This latch holds a dart magazine in the well of a foam dart blaster until the player pushes it with a finger. It swings on a 3 mm pin in a slot 10.6 mm wide. The slot ends 20 mm above the pin's axis; below the pin the well is cut away to the same width, so that the latch can swing 12 degrees, where it stops. From the pin's axis, the well's rear face is 4 mm behind, the rear wall of the magazine's opening is 5 mm ahead, and the magazine's notch rests about 18 mm up. An elastic cord, 3.2 mm thick, is anchored on both sides of the well 6 mm ahead and 20.5 mm up, and must pull the latch shut. A magazine pushed up from below has to latch by itself, and releasing must not lift it. A full magazine weighs about 1 N, ten times that when jolted. Below and behind the well there is free space for the finger. We make 200 a year, all used in dry places.

The latch is one flat lever, 10 mm thick, printed in PLA on its side so that hook and paddle bend along the layers. Its hole is 3.3 mm, free on the 3 mm pin.

The hook reaches 2.5 mm into the magazine's opening. Its underside slopes, so a rising magazine pushes it aside. Its top follows an arc round the pin and so falls slightly toward the tip; when it swings back it slides out from under the notch and does not lift the magazine. At 12 degrees the tip is about 1 mm behind the opening's wall.

The paddle reaches about 27 mm below the pin. Pushing it forward draws the hook back.

Above the hook a horn lies against the well's rear face and stops the latch at rest. The elastic runs round behind it in a shallow groove 20.5 mm above the pin, level with its anchors, so it pulls straight forward. Edges are chamfered by 0.8 mm.

CAD program (CadQuery, mm):

```python
"""Magazine release. x runs forward and y up; the pin's axis is at RELEASE_PIN, not at the origin, and z = 0 is the middle of the thickness."""

import cadquery as cq

DOWEL_FREE = 3.3
CORD_D = 3.2
WELL_X = 77
RELEASE_PIN = (81, -65)
RELEASE_HALF = 5
RELEASE_POST = (87, -44.5)
RELEASE = [(70.5, -40, 1.5), (WELL_X, -40), (WELL_X, -47), (85.5, -47), (88.5, -48.1), (88.5, -49.3), (85.5, -55), (85.5, -69, 3), (75.5, -71, 4), (74, -84, 6),
           (67, -93, 3.5), (62, -89, 3), (66.5, -79, 10), (67.5, -62, 10), (70.5, -57, 8)]


def outline(corners):
    """A closed outline with its corners rounded."""
    points = [c[:2] for c in corners]
    shape = cq.Sketch().polygon(points + points[:1])
    for x, y, *radius in corners:
        if radius:
            shape = shape.reset().vertices(cq.selectors.NearestToPointSelector((x, y, 0))).fillet(radius[0])
    return shape.reset()


# the hook's top is centred on the pin, so it doesn't lift the magazine
release = (
    cq.Workplane("XY")
    .workplane(offset=-RELEASE_HALF)
    .placeSketch(outline(RELEASE))
    .extrude(2 * RELEASE_HALF)
    .faces("|Z")
    .edges()
    .chamfer(0.8)
)
holes = (
    cq.Workplane("XY")
    .workplane(offset=-RELEASE_HALF)
    .moveTo(*RELEASE_PIN)
    .circle(DOWEL_FREE / 2)
    .moveTo(RELEASE[0][0] - 0.3, RELEASE_POST[1])
    .circle(CORD_D / 2)
    .extrude(2 * RELEASE_HALF)
)

result = release.cut(holes)
```
